- Loose leads hang next to a small toothed belt inside a camera head. This part keeps them off it.
- Datum: axis of the large pulley, on the face of the motor plate; z into the plate.
- Belt: 12.5 mm outer radius round the datum, running to a motor pulley with flanges 12.5 across at (-7, 42.3). It lies between z = -1.5 and -7.5.
- The motor's shaft ends at z = -9, and the motor can shift 0.5 mm along y.
- Leads can reach the belt from y = 18 outward.
- Fixing: M2.5 threads in the plate at (-21.3, 42.3) and (7.3, 42.3).
- Three motor screw heads, 5.7 across and 1.65 high, stand on the plate 13 mm from the motor's axis, at (-18.3, 48.8), (4.3, 48.8) and (-7, 29.3).
- Only the touch of leads loads it. 1,200 a year.

A thin hood with almost no load is a simple moulding, here in ABS with 1.3 mm walls and 1 deg of draft. It pulls straight out of a two-plate mould parted at its rim.

The hood follows the belt's own outline. Round the motor pulley its room has a radius of 7.5 mm against the flange's 6.25, so the motor can still shift by 0.5 mm. It is cut off at y = 18, as no lead reaches the belt nearer the worm, and the belt enters through that open end.

Two feet, 2 mm high, lift the rim over the motor's screw heads, which stand 1.65 mm. The hood adds 9 mm, so its roof inside is 9.7 mm from the plate and clears the end of the shaft by 0.7. Ears at rim level carry the feet and the holes for the M2.5 screws.

The part in CadQuery (millimetres):

```python
"""Belt guard. It keeps the leads off the pan belt. Z = 0 is its rim, which two feet hold clear of the motor's screws."""

import math
import cadquery as cq

CLEARANCE = {2: 2.2, 2.5: 2.7, 3: 3.4, 4: 4.5}
PAN_MOTOR_AT = (-7, 42.3)
GUARD_RADII, GUARD_FROM, GUARD_H, GUARD_WALL, GUARD_DRAFT, GUARD_FOOT, GUARD_EAR_D = (14.5, 8.8), 18, 9, 1.3, 1, 2, 6
GUARD_SCREWS = [(PAN_MOTOR_AT[0] + side * 14.3, PAN_MOTOR_AT[1]) for side in (-1, 1)]


def cord(r0, r1):
    """The outline of a cord laid anticlockwise round a circle at the origin and one at the pan motor."""
    x, y = PAN_MOTOR_AT
    way = math.atan2(y, x)
    spread = math.acos((r0 - r1) / math.hypot(x, y))

    def on(cx, cy, r, a):
        return (cx + r * math.cos(a), cy + r * math.sin(a))

    return (
        cq.Workplane("XY")
        .moveTo(*on(0, 0, r0, way - spread))
        .lineTo(*on(x, y, r1, way - spread))
        .threePointArc(on(x, y, r1, way), on(x, y, r1, way + spread))
        .lineTo(*on(0, 0, r0, way + spread))
        .threePointArc(on(0, 0, r0, way + math.pi), on(0, 0, r0, way - spread))
        .close()
    )


def hood(inset):
    """The belt guard's outside (inset 0) or its room."""
    return (
        cord(*[r - inset for r in GUARD_RADII])
        .extrude(-(GUARD_H - inset), taper=GUARD_DRAFT)
        .faces("<Z")
        .edges()
        .fillet(1.5 * GUARD_WALL - inset)
    )


ears = (
    cq.Workplane("XY")
    .center(*PAN_MOTOR_AT)
    .slot2D(GUARD_SCREWS[1][0] - GUARD_SCREWS[0][0] + GUARD_EAR_D, GUARD_EAR_D)
    .extrude(-GUARD_WALL)
)
feet = cq.Workplane("XY").pushPoints(GUARD_SCREWS).circle(GUARD_EAR_D / 2).extrude(GUARD_FOOT)

# The open end leans by three times the draft
lean = math.radians(3 * GUARD_DRAFT)
end = cq.Plane(origin=(0, GUARD_FROM, 0), xDir=(1, 0, 0), normal=(0, math.cos(lean), math.sin(lean)))
beyond = cq.Workplane(end).rect(100, 100).extrude(-50)

guard = (
    hood(0)
    .union(ears)
    .cut(hood(GUARD_WALL))
    .cut(beyond)
    .union(feet)
    .copyWorkplane(cq.Workplane("XY", origin=(0, 0, GUARD_FOOT)))
    .pushPoints(GUARD_SCREWS)
    .hole(CLEARANCE[2.5], GUARD_FOOT + GUARD_WALL)
)

result = guard
```
